- This is the front cover of a toy robot's hips. It also hides the sliding waist above them.
- Datum: the middle of a 20 mm square steel hip beam; y rearward, z up.
- Leg tubes, 20 mm square, come up to the beam at x = ±102. The leg covers stand about 109 mm apart below it.
- The rear cover meets this one at y = 0. It has screw seats at (x, y, z) = (0, −82, −54) and (±46, −52, 73).
- A 20 mm post rises from the beam. On it slides a torso sleeve with a 35 mm square flange, beside a 5 mm cable.
- The torso cover's lower rim moves between about z = 22 and 102. Its opening is about 128 mm wide.
- At the lower end of the travel, 15 mm square arm bars come down to z = 102.5.
- Only knocks load it.
- Yearly need: 20,000.

Nothing structural rests on this piece, so it is a 2 mm ABS shell, injection moulded and open to the rear. Bosses, notches and surface detail all draw along y, which keeps the mould to two plates.

A collar about 121 mm wide rises from the hips inside the torso's opening. It ends 101 mm above the beam's axis in front and, through its draft, almost 103 mm near the parting, about level with the torso's rim at the highest setting, so a thin slit shows in front there.

The collar's top is notched twice: 92 mm wide and 30 mm deep for sleeve and cable, and 140 mm wide and 9 mm deep for the arm bars when the torso is down. Half-openings 21.2 mm wide clear the leg tubes.

Three bosses, cored to 3.4 mm for 4.2 mm screws, meet the rear cover's seats. No screw shows in front, where the belt has raised vents with slots.

CAD program (CadQuery, mm):

```python
"""Pelvis front, drawn in the whole robot's axes: the brief's datum, the middle of the hip beam, is at (0, 20, 502) here."""

import math
from itertools import combinations
import cadquery as cq

FRONT = -1
SIDES = (1, -1)
DRAFT = 1
WALL = 2
EDGE_BREAK = 1


def both(*corners):
    """Corners, and their mirror images across x = 0."""
    return [(side * c[0], *c[1:]) for side in SIDES for c in corners if c[0] or side > 0]


def twin(block):
    """A block, and its mirror image across x = 0."""
    return [block, [(-c[0], *c[1:]) for c in block]]


def level(z, *plan):
    return [(x, y, z) for x, y in plan]


def oblong(u0, u1, v0, v1):
    return [(u0, v0), (u1, v0), (u1, v1), (u0, v1)]


LEG_X, SPLIT_Y = 102, 20
COLLAR_PLAN = both((21, -90), (59, -52), (60, 46), (36, 70))
COLLAR_TOP = 603
PELVIS_BLOCKS = [
    both(*level(493, (66, -66), (108, -64), (130, -32), (130, 26), (112, 58)), *level(511, (66, -66), (108, -64), (130, -32), (130, 26), (112, 58)),
         *level(519, (62, -57), (103, -55), (121, -28), (121, 24), (106, 51)), *level(485, (62, -58), (103, -56), (123, -28), (123, 24), (106, 52))),  # hip plates
    *twin([*level(505, (72, -48), (92, -46), (108, -16), (108, 28), (62, 42), (62, -48)), *level(515, (62, 42), (62, -48)),
           *level(526, (86, -46), (92, -46), (108, -16), (108, 28), (86, 35)),
           *level(532, (92, -30), (102, -10), (102, 24), (92, 28))]),  # upper plates
    both(*level(514, (31, -107), (70, -69), (70, 60), (40, 84)), *level(520, (28, -100), (64, -66), (64, 56), (38, 78)), (30, -106, 468),
         (56, -82, 472), (52, 60, 470), (34, 82, 470), (70, -69, 486)),  # belt
    both((23, -117, 510), (21, -116, 466), (26, -108, 518), (30, -104, 464), (31, -100, 516), (13, -78, 426), (22, -60, 426),
         (22, 40, 426), (36, 66, 464), (40, -70, 462)),  # buckle and crotch
    both(*level(480, (53, -28), (53, 40)), *level(450, (53, -26), (53, 38)), *level(432, (46, -10), (46, 30))),  # hip sockets
    [*level(500, *COLLAR_PLAN), *level(COLLAR_TOP, *COLLAR_PLAN)],  # collar
]
PELVIS_PANELS = [
    *[(outline, 1.6) for outline in twin([(36, 476), (63, 484), (63, 509), (36, 507)])],  # belt vents
    *[(outline, -1.5) for x in range(41, 58, 5) for outline in twin(oblong(x, x + 3, 487, 503))],
    *[(outline, -0.9) for outline in twin([(7, 474), (9.5, 474), (17, 505), (14.5, 505)])],
    *[(outline, -0.9) for outline in twin(oblong(15.5, 20, 503, 505.5))],
    (oblong(-8.5, 8.5, 473, 475.5), -0.9),
    (oblong(-9, 9, 431, 435), -0.9),
]
SCREW_PILOT, SCREW_BOSS = 3.4, 8.4  # pan-head tapping screws
BOSS_DRAFT = 0.5
BAR = 15
PELVIS_JOINTS = [((0, 448), -62), ((-46, 575), -32), ((46, 575), -32)]


def dot(a, b):
    return a[0] * b[0] + a[1] * b[1] + a[2] * b[2]


def rim_of(points):
    """The convex outline round points in a plane, anticlockwise."""
    def chain(run):
        kept = []
        for p in run:
            while len(kept) > 1 and (kept[-1][0] - kept[-2][0]) * (p[1] - kept[-2][1]) - (kept[-1][1] - kept[-2][1]) * (p[0] - kept[-2][0]) < 1e-6:
                kept.pop()
            kept.append(p)
        return kept[:-1]
    return chain(sorted(set(points))) + chain(sorted(set(points), reverse=True))


def hull(points):
    """The planes (normal, distance) of the convex body round points."""
    planes, touching = [], []
    for trio in combinations(points, 3):
        if any(on.issuperset(trio) for on in touching):
            continue
        a, b, c = trio
        p, q = [b[k] - a[k] for k in range(3)], [c[k] - a[k] for k in range(3)]
        normal = (p[1] * q[2] - p[2] * q[1], p[2] * q[0] - p[0] * q[2], p[0] * q[1] - p[1] * q[0])
        size = math.sqrt(dot(normal, normal))
        if size < 1e-6:
            continue
        normal = tuple(n / size for n in normal)
        distance = dot(normal, a)
        heights = [dot(normal, point) - distance for point in points]
        if max(heights) > 1e-6:
            if min(heights) < -1e-6:
                continue
            normal, distance = tuple(-n for n in normal), -distance
        planes.append((normal, distance))
        touching.append({point for point, h in zip(points, heights) if abs(h) <= 1e-6})
    return planes


def clipped(polygon, normal, limit):
    """What is left of a polygon behind a plane."""
    heights = [dot(p, normal) - limit for p in polygon]
    kept = []
    for k, (p, h) in enumerate(zip(polygon, heights)):
        q, g = polygon[k - 1], heights[k - 1]
        if h * g < 0 and min(abs(h), abs(g)) > 1e-7:
            kept.append(tuple(a + (b - a) * g / (g - h) for a, b in zip(q, p)))
        if h <= 1e-7:
            kept.append(p)
    return kept


def sheet(normal, distance, size=3000):
    plane = cq.Plane(cq.Vector(normal) * distance, normal=normal)
    return [(plane.origin + plane.xDir * u + plane.yDir * v).toTuple() for u, v in oblong(-size, size, -size, size)]


def trimmed(planes):
    """The solid that lies behind all planes (normal, distance); None if nothing does."""
    faces = []
    for plane in planes:
        polygon = sheet(*plane)
        for other in planes:
            if other is not plane and polygon:
                polygon = clipped(polygon, *other)
        polygon = [p for k, p in enumerate(polygon) if math.dist(p, polygon[k - 1]) > 1e-5]
        if len(polygon) > 2:
            faces.append(cq.Face.makeFromWires(cq.Wire.makePolygon(polygon, close=True)))
    return cq.Solid.makeSolid(cq.Shell.makeShell(faces)) if len(faces) > 3 else None


def fused(solids):
    solids = [s for s in solids if s]
    return solids[0].fuse(*solids[1:]).clean()


def parting_face(side, parting, past=0):
    """The parting plane, as the back of what lies on that side."""
    return (0, -side, 0), past - side * parting


def facets(corners, side, parting, edge=0):
    """The planes of one block on one side of a parting, run out to it with draft, with its edges broken."""
    depths = [side * (y - parting) for _, y, _ in corners]
    if max(depths) <= 0:
        return None
    flat = [(x, z) for x, _, z in corners]
    outline = rim_of(flat)
    rim = level(0, *oblong(-3000, 3000, -3000, 3000))
    for (u0, v0), (u1, v1) in zip(outline, outline[1:] + outline[:1]):
        run = math.hypot(u1 - u0, v1 - v0)
        out = ((v1 - v0) / run, (u0 - u1) / run, 0)
        rim = clipped(rim, out, max(dot((*p, 0), out) + abs(h) * math.tan(math.radians(DRAFT)) for p, h in zip(flat, depths)))
    points = [c for c, h in zip(corners, depths) if h > 0] + [(u, parting, v) for u, v, _ in rim]
    planes = [(n, d) for n, d in hull(points) if n[1] * side > 0]
    touching = [{p for p in points if abs(dot(p, n) - d) < 1e-4} for n, d in planes]
    for (a, on_a), (b, on_b) in combinations(zip(planes[:], touching), 2) if edge else ():
        if len(on_a & on_b) > 1 and dot(a[0], b[0]) < math.cos(math.radians(25)):
            normal = (cq.Vector(a[0]) + cq.Vector(b[0])).normalized().toTuple()
            planes.append((normal, dot(normal, min(on_a & on_b)) - edge * math.sqrt(1 - dot(a[0], b[0]))))
    return planes


def meets(plane, u, v, out=0):
    """The y at which a plane stands over a spot."""
    normal, distance = plane
    return (distance + out - dot(normal, (u, 0, v))) / normal[1]


MASSES = [planes for block in PELVIS_BLOCKS if (planes := facets(block, FRONT, SPLIT_Y, EDGE_BREAK))]


def facet_at(u, v):
    """The outermost facet over a spot."""
    height = lambda plane: FRONT * meets(plane, u, v)
    return max((min(planes, key=height) for planes in MASSES), key=height)


# The raised and the sunk volumes, each as its planes and its back
raised, sunk, deep = [], [], []
for outline, height in PELVIS_PANELS:
    facet = facet_at(*(sum(c) / len(outline) for c in zip(*outline)))
    corners = [(u, meets(facet, u, v, height), v) for u, v in outline]
    if height > 0:
        raised.append(facets(corners, FRONT, SPLIT_Y) + [(tuple(-c for c in facet[0]), WALL / 2 - facet[1])])
    else:
        mouth = min(y for _, y, _ in corners) - 120
        planes = facets(corners, -FRONT, mouth) + [parting_face(-FRONT, mouth)]
        sunk.append(planes)
        if height <= -1:
            deep.append(planes)

# The filled outer shape
skin = fused([trimmed(planes + [parting_face(FRONT, SPLIT_Y)]) for planes in MASSES + raised])
skin = skin.cut(*[trimmed(planes) for planes in sunk])

# The hollow inside the skin; it is open at the parting. Ridges too narrow to core out, and shallow panel lines, stay in the wall.
rooms = []
for planes in MASSES:
    if trimmed([(n, d - WALL - 0.9) for n, d in planes] + [parting_face(FRONT, SPLIT_Y)]):
        rooms.append(trimmed([(n, d - WALL) for n, d in planes] + [parting_face(FRONT, SPLIT_Y, 1)]))
# The walls behind deep panels stay too
room = fused(rooms).cut(*[trimmed([(n, d + WALL) for n, d in planes]) for planes in deep])


def top(u, v):
    """How far out the skin stands over a spot, sunk panels included."""
    floors = [min(meets(plane, u, v) for plane in planes if plane[0][1] > 0) for planes in sunk]
    return max([meets(facet_at(u, v), u, v), *floors])


def peg(spot, start, end, d, taper):
    """A round of diameter d at start, run along y to end and widening by taper degrees."""
    length = abs(end - start)
    return cq.Solid.makeCone(
        d / 2, d / 2 + length * math.tan(math.radians(taper)), length,
        cq.Vector(spot[0], start, spot[1]), cq.Vector(0, 1 if end > start else -1, 0),
    )


def pilot(spot, tip):
    """The cored hole in which a screw cuts its thread, down to the wall."""
    r = SCREW_PILOT / 2
    wall_at = max(top(spot[0] + u, spot[1] + v) for u, v in oblong(-r, r, -r, r))
    return peg(spot, tip, wall_at + 0.8 * WALL, SCREW_PILOT, -BOSS_DRAFT)


def notch(centres, width, height, depth):
    """What a notch takes out of the rim of a shell."""
    return (
        cq.Workplane("XZ", origin=(0, SPLIT_Y + 1, 0))
        .pushPoints(centres)
        .rect(width, height)
        .extrude(depth + 1, taper=DRAFT)
    )


part = cq.Workplane(obj=skin).cut(cq.Workplane(obj=room))

# Screw bosses from the wall to where they meet the other piece
for spot, tip in PELVIS_JOINTS:
    part = part.union(cq.Workplane(obj=peg(spot, tip, tip - 200, SCREW_BOSS, BOSS_DRAFT).intersect(skin)))
for spot, tip in PELVIS_JOINTS:
    part = part.cut(cq.Workplane(obj=pilot(spot, tip)))

result = (
    part
    .cut(notch([(LEG_X, 484), (-LEG_X, 484)], 21.2, 12, 10.3))
    .cut(notch([(0, COLLAR_TOP)], 92, 12, 30))  # tubes, sleeve and loom
    .cut(notch([(0, COLLAR_TOP + 1.5)], 140, 9, BAR / 2 + 1.5))  # the arm stubs at the lowest height
)
```
